A servo in a robot's forearm opens and shuts its gripper through this link. The origin is the hole in the finger's tab; x runs back toward the servo, z up.

- Finger end: 1.3 mm hole, axis along z, flared by 0.7 mm on both sides, in a tab 2.6 mm thick. It swings about a pivot 11.5 mm away.
- Servo end: 1.3 mm hole, axis along y, in a horn arm 1.6 mm thick, at x = 49.7, y = −9.1, z = 9.7 mm with the gripper part open. It moves on a 12.5 mm radius.
- Pushing shuts the gripper, with 10 N in normal use and up to 22 N when the servo stalls against an object. Nothing may break or stay bent, and the link should give a little.
- It must hook in by hand while the horn is off its shaft, and stay in without loose parts.
- Dry indoor air, bare hands.
- Quantity: 400 a year.

The link must push, give under overload and hold itself in two holes that lie square to each other. One bent wire does all three. It is 1.2 mm stainless 301 spring wire, which leaves 0.1 mm of play in the holes and needs no coating.

Each end has a Z-bend of 2.4 mm radius. The leg crosses the hole and the tail keeps it from slipping out, so no clip is needed.

Between the ends the wire bows upward on a 130 mm radius. The push therefore acts about 3 mm off its middle, and the wire gives from the start, where a straight one would stay stiff. At 22 N the moment is 22 × 3.1 = 68 N mm. On a section modulus of 0.17 mm³ that is 400 MPa, and the growing bow raises it to an estimated 630 MPa. The hard wire yields at about 1100 MPa, so it springs back.

The cut ends are chamfered by 0.2 mm for the fingers that fit it.

The model, in OpenSCAD:

```openscad
// Pushrod. The axes run as in the brief, but the origin is on the forearm's elbow axis:
// the hole in the finger's tab is at x = -97.3, y = -15.5, z = 1.7.

$fn = 96;

CRANK = 24;
GRIP_SERVO_X = -42.5;
WRIST_X = -82.3;
KNUCKLE_X = -11.5;  // the knuckles are measured from the wrist
HORN_FOOT = 13.6;
HORN_TOP = 15.2;
HORN_HOLES = [14.5, 12.5, 10.5, 8.5, 6.5];
HORN_R = HORN_HOLES[1];  // the pushrod takes the second hole from the tip
BOX_HALF = 10.2;
FINGER_T = 6;
TAB_T = 2.6;
TAB_AT = [-3.5, -11];
MODULE = 1;
TEETH = 9;
KNUCKLE_Y = MODULE * TEETH / 2;
ROD_D = 1.2;
ROD_BEND = 2.4;
ROD_BOW_R = 130;
ROD_BOW = 2.2;
ROD_CHAMFER = 0.2;
BEND_STEPS = 24;
SIDEWAYS = [1, 1, -1];  // sets where each ring starts; no stretch of the rod runs along it

// The pushrod's corners in the forearm's frame, from the horn to the finger, each with its bend radius.
eye = [GRIP_SERVO_X - HORN_R * sin(CRANK), -BOX_HALF - (HORN_FOOT + HORN_TOP) / 2, HORN_R * cos(CRANK)];
tab = [WRIST_X + KNUCKLE_X + TAB_AT[0], -KNUCKLE_Y + TAB_AT[1], (FINGER_T - TAB_T) / 2];
outer = eye + [0, -2.2, 0];
inner = eye + [0, 2.6, 0];
above = tab + [0, 0, 2.4];
below = tab + [0, 0, -1.7];
bow = (inner + above) / 2 + [0, 0, ROD_BOW];
corners = [
    [outer + [6, -2.5, 0.5], 0],
    [outer, ROD_BEND],
    [inner, ROD_BEND],
    [bow, ROD_BOW_R],
    [above, ROD_BEND],
    [below, ROD_BEND],
    [below + [-5, 0, -3.5], 0]
];

function unit(v) = v / norm(v);

// Stations along a bend, each as [centre, direction, wire radius].
function bend(before, corner, after, radius) =
    let (
        come = unit(corner - before),
        go = unit(after - corner),
        angle = atan2(norm(cross(come, go)), come * go),
        inward = unit(go - come * (come * go)),
        start = corner - come * radius * tan(angle / 2)
    )
    [for (k = [0:BEND_STEPS])
        let (a = angle * k / BEND_STEPS)
        [start + radius * (come * sin(a) + inward * (1 - cos(a))),
         come * cos(a) + inward * sin(a),
         ROD_D / 2]];

// The wire's circular section, square to its direction.
function ring(station) =
    let (
        u = unit(cross(SIDEWAYS, station[1])),
        v = cross(station[1], u)
    )
    [for (j = [0:$fn - 1])
        let (a = 360 * j / $fn)
        station[0] + station[2] * (u * cos(a) + v * sin(a))];

module wire(corners) {
    last = len(corners) - 1;
    first_dir = unit(corners[1][0] - corners[0][0]);
    last_dir = unit(corners[last][0] - corners[last - 1][0]);
    stations = [
        [corners[0][0], first_dir, ROD_D / 2 - ROD_CHAMFER],
        [corners[0][0] + first_dir * ROD_CHAMFER, first_dir, ROD_D / 2],
        for (i = [1:last - 1])
            each bend(corners[i - 1][0], corners[i][0], corners[i + 1][0], corners[i][1]),
        [corners[last][0] - last_dir * ROD_CHAMFER, last_dir, ROD_D / 2],
        [corners[last][0], last_dir, ROD_D / 2 - ROD_CHAMFER]
    ];
    top = (len(stations) - 1) * $fn;

    polyhedron(
        points = [for (s = stations) each ring(s)],
        faces = [
            [for (j = [0:$fn - 1]) j],
            for (r = [0:len(stations) - 2], j = [0:$fn - 1])
                let (
                    a = r * $fn + j,
                    b = r * $fn + (j + 1) % $fn
                )
                each [[a, a + $fn, b + $fn], [a, b + $fn, b]],
            [for (j = [0:$fn - 1]) top + $fn - 1 - j]
        ],
        convexity = 6
    );
}

wire(corners);
```
